- One of two pins that keep a stacked cassette from sliding or turning on the one below.
- Datum: top face of the lower cassette's aluminium plate, which is 5 mm thick here. Its seat is a 6.0 mm reamed hole with a 0.5 mm chamfer at the top. Nothing may stand out underneath.
- The upper cassette's base lies 3 mm above the datum and is 6 mm thick. It has a 7.5 mm hole with a 0.8 mm × 45° chamfer at its lower edge.
- Wanted: at least 3 mm of entry, with 0.2 to 0.5 mm of play in the straight part of the hole.
- A plastic cover comes to 6 mm from the pin's axis.
- The cassette, 6 kg full, is lowered by hand and may land 1.5 mm off; it also gets knocked sideways.
- Damp clean room, no rust. 800 a year.

A round pin that gets wet and rubbed suits turned stainless. I use 303, which cuts freely, and passivate it.

The pin stands 6.5 mm above the plate, so it enters the base above by 3.5 mm. The chamfer uses up 0.8 mm of that and the pin's nose 0.6 mm, which leaves 2.1 mm of flank to hold sideways. The flank tapers from 7.5 mm at the collar to 7 mm, giving 0.3 mm of play where the straight hole begins and 0.5 mm at the top. It locates without jamming.

The nose narrows to 5.8 mm. Against the 9.1 mm mouth of the hole it catches a cassette set down (9.1 − 5.8) / 2 = 1.6 mm off.

Below, a knurled 6.03 mm shank presses into the seat with 0.03 mm of interference, started by a slight taper. At 4.8 mm long it stays inside the plate. The 8.5 mm collar covers the seat's chamfer and sets the height.

The part in build123d (millimetres):

```python
"""Stacking pin. z = 0 is the underside of the collar."""

from build123d import *

COVER_T = 3
PIN_ENTRY = 3.5
PIN_H, PIN_D, PIN_TOP_D, PIN_NOSE = COVER_T + PIN_ENTRY, 7.5, 7, 0.6
COLLAR_D, COLLAR_H = 8.5, 1
SHANK_D = 6.03
SHANK_L = 4.8
PIN_CHAMFER = 0.4

with BuildPart() as pin:
    with BuildSketch(Plane.XZ):
        Polygon((0, -SHANK_L), (SHANK_D / 2 - PIN_CHAMFER / 2, -SHANK_L), (SHANK_D / 2, 2 * PIN_CHAMFER - SHANK_L),
                (SHANK_D / 2, 0), (COLLAR_D / 2, 0), (COLLAR_D / 2, COLLAR_H), (PIN_D / 2, COLLAR_H),
                (PIN_TOP_D / 2, PIN_H - PIN_NOSE), (PIN_TOP_D / 2 - PIN_NOSE, PIN_H), (0, PIN_H), align=None)
    revolve(axis=Axis.Z)

result = pin.part
```
